This piece closes a servo motor's rear, carries a bearing and houses the feedback unit. Datum: front joint face, z rearward; x right seen from the rear, y up.

- Housing: 92 mm across, corners recessed to 30.2 mm from the axis to pass M6 mounting screws, 79 mm bore, entered 6 mm deep, O-ring in the bore, M4 bolts at (±40.5, ±25), 5 mm dowel at (25, -40.5).
- Bearing 32 x 10 mm from z -8, then a 2 mm spring; 109 N radial.
- Feedback unit: 58 mm rim from z 6.5; M3 screws at radius 32.5, 90, 210 and 330°; 2 mm pin at radius 25.4, 250°.
- Cover at z 35: M4 at (±27.2, ±27.2). Four tongues 20 mm wide locate it, 2 mm deep in the chamber's mouth, with their outer faces at x ±41.8, y 38.6 and -41.8.
- Two connectors, seated 45.2 above the axis at x ±14.5, z 12.5: 15 mm lead ways, four M2.5 on a 19.8 mm square, O-rings 19.5 mm mean. Earth their feet.
- Motor leads pass at (-14.5, 30) and (33.3, 0). One M4 earth screw.

IP64; 5,000 a year.

A deep chamber, a bearing hub and many bosses in one piece, 5,000 times a year, point to die casting, here in A380. The chamber wall is 4 mm, with 1.5° of draft inside, and a 5 mm wall, 4 mm thick within the feedback unit's recess, carries the bearing.

The roof under the connectors is thicker: at least 6.4 mm after milling. The M2.5 holes end about 6.1 mm down with their drill points, so they stay blind and no water follows the threads.

The pilot and the 32 mm bearing seat are both turned from the front, so they can share one holding and run true to each other. The seat is 12 mm long and takes bearing and spring. From the rear, a 58 mm recess 1 mm deep centres the feedback unit.

The connector pad and a spot-faced earth boss are masked when the shield is painted, so both make bare contact. Two 6.5 mm holes with room for grommets pass the leads.

The part in FreeCAD (millimetres):

```python
"""Rear shield."""

import FreeCAD as App
import Part
from FreeCAD import Vector
from math import cos, radians, sin, sqrt, tan

SQUARE = 92
RECESS = 30.2  # from the axis to the walls of the four corner recesses, which pass the heads of M6 mounting screws
EDGE_R, RECESS_R = 4, 4.5
FRONT_L = 26
HOUSING_L = 120
REAR_L = 35
HOUSING_AT = FRONT_L
REAR_AT = HOUSING_AT + HOUSING_L
STOCK = 0.6  # on the machined faces of castings
REAR_DRAFT = 0.75
SLIP = 0.03  # play of pilots, off the shaft
PIN_PRESS = 0.03
INDEX_D = 2
PILOT_D, PILOT_L, PILOT_BORE = 79, 6, 75
TIE_X = 40.5
TIE_Y = 25
DOWEL_D = 5
DOWEL_L = 10
CHAMBER_WALL, PAD_WALL, BOSS_R, CHAMBER_DRAFT = 4, 7.2, 4, 1.5
CHAMBER_R = 1.6
COVER_X = 27.2
REAR_BEARING = (12, 32, 10, 18.4, 19, 6)  # 6201, floating
REAR_BEARING_AT = 138
SPRING_AT = REAR_BEARING_AT + REAR_BEARING[2]
SPRING_FITTED = 2
FLOOR_Z, FLOOR_T = 7.5, 5  # in the rear shield
CARRIER_AT = 152.5
CARRIER_RIM_D = 58
TRIM_R = 25.4
TRIM_ANGLE = 250
CLAMP_ANGLES = (90, 210, 330)
CLAMP_R = 32.5
EARTH_R = 33.5
EARTH_ANGLE = 165
EARTH_BOSS_D, EARTH_Z = 8.6, FLOOR_Z + 0.6  # the lug lies on a boss that is spot-faced and left bare
LEAD_Y, SENSOR_X, LEAD_HOLE_D = 30, 33.3, 6.5  # ways for the phase and thermistor leads through the bearing wall
PAD_Y = 45.2
PLUG_X = 14.5
ELBOW_AT = 158.5
FOOT = 25
FOOT_PITCH = 19.8
PORT_D, PORT_END_Y, FOOT_GROOVE_D, FOOT_GROOVE_W, FOOT_GROOVE_H = 15, 36, 19.5, 2, 1.2


def polar(r, angle):
    return r * cos(radians(angle)), r * sin(radians(angle))


def corners(x, y):
    return [(x, y), (-x, y), (-x, -y), (x, -y)]


def lean(length, angle):
    return length * tan(radians(angle))


TIE_HOLES = corners(TIE_X, TIE_Y)
COVER_HOLES = corners(COVER_X, COVER_X)
DOWEL = (TIE_Y, -TIE_X)
CLAMP_HOLES = [polar(CLAMP_R, a) for a in CLAMP_ANGLES]
LEAD_HOLES = [(-PLUG_X, LEAD_Y), (SENSOR_X, 0)]
FOOT_HOLES = corners(FOOT_PITCH / 2, FOOT_PITCH / 2)
EARTH_POINT, TRIM_POINT = polar(EARTH_R, EARTH_ANGLE), polar(TRIM_R, TRIM_ANGLE)


def round_corner(before, corner, after, radius):
    """The start, middle and end of the arc that rounds a corner."""
    u, v = (before - corner).normalize(), (after - corner).normalize()
    half = u.getAngle(v) / 2
    setback = radius / tan(half)
    return [corner + u * setback, corner + (u + v).normalize() * (radius / sin(half) - radius), corner + v * setback]


def closed_wire(pieces):
    """A closed wire through sharp corners (one point) and arcs (three points), with lines between them."""
    edges = []
    for piece, following in zip(pieces, pieces[1:] + pieces[:1]):
        if len(piece) == 3:
            edges.append(Part.Arc(*piece).toShape())
        if piece[-1].distanceToPoint(following[0]) > 1e-6:
            edges.append(Part.makeLine(piece[-1], following[0]))
    return Part.Wire(edges)


def half_section(outline, radius=0, rounded=()):
    """Half the section of a round piece; the corners whose numbers are in rounded get the radius."""
    points = [Vector(d / 2, 0, z) for d, z in outline]
    pieces = [[p] for p in points]
    for k in rounded:
        pieces[k] = round_corner(points[k - 1], points[k], points[(k + 1) % len(points)], radius)
    return Part.Face(closed_wire(pieces))


def turned(section):
    return section.revolve(Vector(0, 0, 0), Vector(0, 0, 1), 360)


def placed(shape, x, y, z, tilt=0):
    """The shape tilted about the x axis and moved to the point."""
    return shape.transformed(App.Placement(Vector(x, y, z), App.Rotation(Vector(1, 0, 0), tilt)).toMatrix())


def body_outline(z=0, inset=0):
    """The square with four recessed corners that runs the length of the motor."""
    h, r = SQUARE / 2 - inset, RECESS - inset
    points = [Vector(x, y, z) for x, y in (
        (h, r), (r, r), (r, h), (-r, h), (-r, r), (-h, r),
        (-h, -r), (-r, -r), (-r, -h), (r, -h), (r, -r), (h, -r))]
    pieces = []
    for k, p in enumerate(points):
        radius = RECESS_R + inset if abs(abs(p.x) - abs(p.y)) < 0.01 else EDGE_R - inset
        pieces.append(round_corner(points[k - 1], p, points[(k + 1) % len(points)], radius))
    return closed_wire(pieces)


def chamber_outline(z=0, inset=0):
    """The inside of the rear shield: an even wall, thicker under the connectors, with a boss for each screw"""
    reach = BOSS_R + CHAMBER_R
    side = SQUARE / 2 - CHAMBER_WALL - CHAMBER_R
    flank = RECESS - CHAMBER_WALL - CHAMBER_R
    tie, cover = Vector(TIE_X, TIE_Y, z), Vector(COVER_X, COVER_X, z)
    east, north = Vector(1, 0, 0), Vector(0, 1, 0)

    def corner(centre, start, end):
        u, v = Vector(start).normalize(), Vector(end).normalize()
        return [centre + way * (CHAMBER_R - inset) for way in (u, (u + v).normalize(), v)]

    def boss(centre, start, end):
        ways = (start - centre, Vector(-1, -1, 0), end - centre)
        return [centre + way.normalize() * (BOSS_R + inset) for way in ways]

    def quarter(wall_y):
        # Centres of the rounded corners, from the side wall to the top wall
        beside_cover = COVER_X + sqrt(reach ** 2 - (COVER_X - flank) ** 2)
        a = Vector(side, TIE_Y - sqrt(reach ** 2 - (TIE_X - side) ** 2), z)
        b = Vector(TIE_X - sqrt(reach ** 2 - (TIE_Y - flank) ** 2), flank, z)
        c = Vector(beside_cover, flank, z)
        d = Vector(flank, beside_cover, z)
        e = Vector(flank, wall_y - CHAMBER_R, z)
        return [corner(a, east, tie - a), boss(tie, a, b), corner(b, tie - b, north),
                corner(c, north, cover - c), boss(cover, c, d), corner(d, cover - d, east),
                corner(e, east, north)]

    def flipped(arcs, sx, sy):
        arcs = [[Vector(sx * p.x, sy * p.y, z) for p in arc] for arc in arcs]
        return arcs if sx == sy else [arc[::-1] for arc in arcs[::-1]]

    top, bottom = quarter(SQUARE / 2 - PAD_WALL), quarter(SQUARE / 2 - CHAMBER_WALL)
    return closed_wire(top + flipped(top, -1, 1) + flipped(bottom, -1, -1) + flipped(bottom, 1, -1))


def tapped_outline(d, pitch, depth, spare=2):
    """A blind tapped hole from z = 0 down: thread, core hole and the drill's point."""
    core, floor = d - pitch, -depth - spare * pitch
    return [(0, 0), (d, 0), (d, -depth), (core, -depth), (core, floor), (0, floor - lean(core / 2, 20))]


def tapped_hole(d, pitch, depth):
    return turned(half_section(tapped_outline(d, pitch, depth)))


def dowel_hole(d=DOWEL_D, depth=DOWEL_L / 2, press=PIN_PRESS):
    """Reamed from z = 0 down, with the drilled end under it."""
    reamed, drilled, floor = d - press, d - 0.2, -depth - 0.5
    return turned(half_section([(0, 0), (reamed, 0), (reamed, -depth), (drilled, -depth), (drilled, floor),
                                (0, floor - lean(drilled / 2, 20))]))


def pilot_outline(root, way):
    """A pilot lip from its tip, with the lead-in for the O-ring, to its root; way is the direction in which it stands."""
    d, tip = PILOT_D - SLIP, root + way * PILOT_L
    return [(d - 1, tip), (d, tip - way * 1.2), (d, root)]


def joint_stock(root, way):
    """What the lathe takes off a joint face and its pilot lip."""
    lip = pilot_outline(root, way)
    beyond = root + way * (PILOT_L + 2)
    return [(PILOT_BORE - 3, beyond), (PILOT_BORE - 3, lip[0][1]), *lip, (1.5 * SQUARE, root), (1.5 * SQUARE, beyond)]


def cast_lip(root, way, finished_d=PILOT_D, height=PILOT_L):
    """The section of a pilot lip as cast, standing on the cast face at root."""
    d = finished_d + 2 * STOCK
    return half_section([(d + 2, root), (d + 0.4, root), (d, root + way * height), (0, root + way * height),
                         (0, root - way), (d + 2, root - way)], 0.7, (1,))


def cored_bore(steps):
    """The section of a stepped core with draft and round corners; each step is its finished diameter, its wide end and its narrow end."""
    outline = [(d - 2 * STOCK + side * lean(abs(wide - narrow), 1.5), z)
               for d, wide, narrow in steps for side, z in ((1, wide), (-1, narrow))]
    return half_section([(0, outline[0][1]), *outline, (0, outline[-1][1])], 0.6, range(2, len(outline), 2))


HUB_Z, SPRING_FLOOR_Z, RECESS_Z = REAR_BEARING_AT - REAR_AT, SPRING_AT + SPRING_FITTED - REAR_AT, CARRIER_AT - REAR_AT
WALL_BORE = 24
REAR_SEAT = [(REAR_BEARING[1] + 1, HUB_Z), (REAR_BEARING[1], HUB_Z + 0.9), (REAR_BEARING[1], SPRING_FLOOR_Z),
             (WALL_BORE, SPRING_FLOOR_Z), (WALL_BORE, FLOOR_Z + 1)]
PORTS = [(x, ELBOW_AT - REAR_AT) for x in (-PLUG_X, PLUG_X)]  # x and z on the top face
PAD_HOLES = [(x + dx, z + dz) for x, z in PORTS for dx, dz in FOOT_HOLES]
PAD_L = PORTS[0][1] + FOOT / 2 + 0.2
TIE_TAP_L, COVER_TAP_L, PAD_TAP_L = 10.5, 9, 4.8


def rear_shield_casting():
    end, lip_end, hub_end, web = REAR_L + STOCK, -PILOT_L - STOCK, HUB_Z - STOCK, FLOOR_Z - FLOOR_T
    casting = Part.makeLoft([body_outline(end), body_outline(-STOCK, lean(REAR_L + 2 * STOCK, REAR_DRAFT))], True, True)
    casting = casting.fuse(turned(cast_lip(-STOCK, -1))).removeSplitter()
    # Feedback chamber, bearing wall and bearing hub
    chamber = Part.makeLoft([chamber_outline(end), chamber_outline(FLOOR_Z, lean(end - FLOOR_Z, CHAMBER_DRAFT))], True, True)
    chamber = chamber.makeFillet(0.6, [e for e in chamber.Edges if e.CenterOfMass.z < FLOOR_Z + 0.01])
    casting = casting.cut(chamber)
    casting = casting.cut(turned(half_section(
        [(0, lip_end), (PILOT_BORE, lip_end), (PILOT_BORE - 0.8, web), (0, web)], 1, (2,))))
    casting = casting.fuse(turned(half_section(
        [(0, hub_end), (39, hub_end), (40, web), (44, web), (44, web + 1), (0, web + 1)], 1.5, (2,)))).removeSplitter()
    steps = ((REAR_BEARING[1], hub_end, SPRING_FLOOR_Z - STOCK), (WALL_BORE, SPRING_FLOOR_Z - STOCK, RECESS_Z + STOCK))
    casting = casting.cut(turned(cored_bore(steps)))
    casting = casting.cut(turned(cored_bore([(CARRIER_RIM_D, FLOOR_Z, RECESS_Z + STOCK)])))
    casting = casting.fuse(Part.makeCone(EARTH_BOSS_D / 2, EARTH_BOSS_D / 2 - 0.2, EARTH_Z + STOCK - FLOOR_Z,
                                         Vector(*EARTH_POINT, FLOOR_Z))).removeSplitter()
    # Cored leads of the tapped holes
    leads = [Part.makeCone(1.27, 1.5, 8.5, Vector(x, y, end - 8.5)) for x, y in COVER_HOLES]
    leads += [Part.makeCone(1.5, 1.3, 7, Vector(x, y, -STOCK)) for x, y in TIE_HOLES]
    return casting.cut(leads)


def plain_ring(bore, outside, length):
    return Part.makeCylinder(outside / 2, length).cut(Part.makeCylinder(bore / 2, length))


shield = rear_shield_casting()
shield = shield.cut(turned(half_section(joint_stock(0, -1))))
shield = shield.cut(turned(half_section([(0, HUB_Z - 1), (44, HUB_Z - 1), (44, HUB_Z), *REAR_SEAT, (0, FLOOR_Z + 1)])))
shield = shield.cut(turned(half_section([(0, REAR_L + 1), (1.5 * SQUARE, REAR_L + 1), (1.5 * SQUARE, REAR_L),
                                         (CARRIER_RIM_D, REAR_L), (CARRIER_RIM_D, RECESS_Z), (0, RECESS_Z)])))

# Pad with the ports, O-ring grooves and screw holes of both connectors
shield = shield.cut(Part.makeBox(SQUARE, 2, REAR_L, Vector(-SQUARE / 2, PAD_Y, PAD_L - REAR_L)))
tools = []
for x, z in PORTS:
    tools.append(Part.makeCylinder(PORT_D / 2, PAD_Y - PORT_END_Y, Vector(x, PAD_Y, z), Vector(0, -1, 0)))
    groove = plain_ring(FOOT_GROOVE_D - FOOT_GROOVE_W, FOOT_GROOVE_D + FOOT_GROOVE_W, FOOT_GROOVE_H)
    tools.append(placed(groove, x, PAD_Y - FOOT_GROOVE_H, z, -90))
for x, z in PAD_HOLES:
    tools.append(placed(tapped_hole(2.5, 0.45, PAD_TAP_L), x, PAD_Y, z, -90))
shield = shield.cut(tools)

# Long screws, cover screws and dowel
tools = [placed(tapped_hole(4, 0.7, TIE_TAP_L), x, y, 0, 180) for x, y in TIE_HOLES]
tools += [placed(tapped_hole(4, 0.7, COVER_TAP_L), x, y, REAR_L) for x, y in COVER_HOLES]
tools.append(placed(dowel_hole(), *DOWEL, 0, 180))
shield = shield.cut(tools)
shield = shield.cut(Part.makeCylinder(EARTH_BOSS_D / 2, 2 * STOCK, Vector(*EARTH_POINT, EARTH_Z)))  # spot face of the earth lug

# Through the bearing wall: clamps, earth screw, the carrier's pin, phase leads and thermistor leads
tools = []
for holes, d in ((CLAMP_HOLES, 3), ([EARTH_POINT], 4), ([TRIM_POINT], INDEX_D), (LEAD_HOLES, LEAD_HOLE_D)):
    tools += [Part.makeCylinder(d / 2, FLOOR_Z + 2, Vector(x, y, 0)) for x, y in holes]
shield = shield.cut(tools)

result = shield.removeSplitter()
Part.show(result)
```
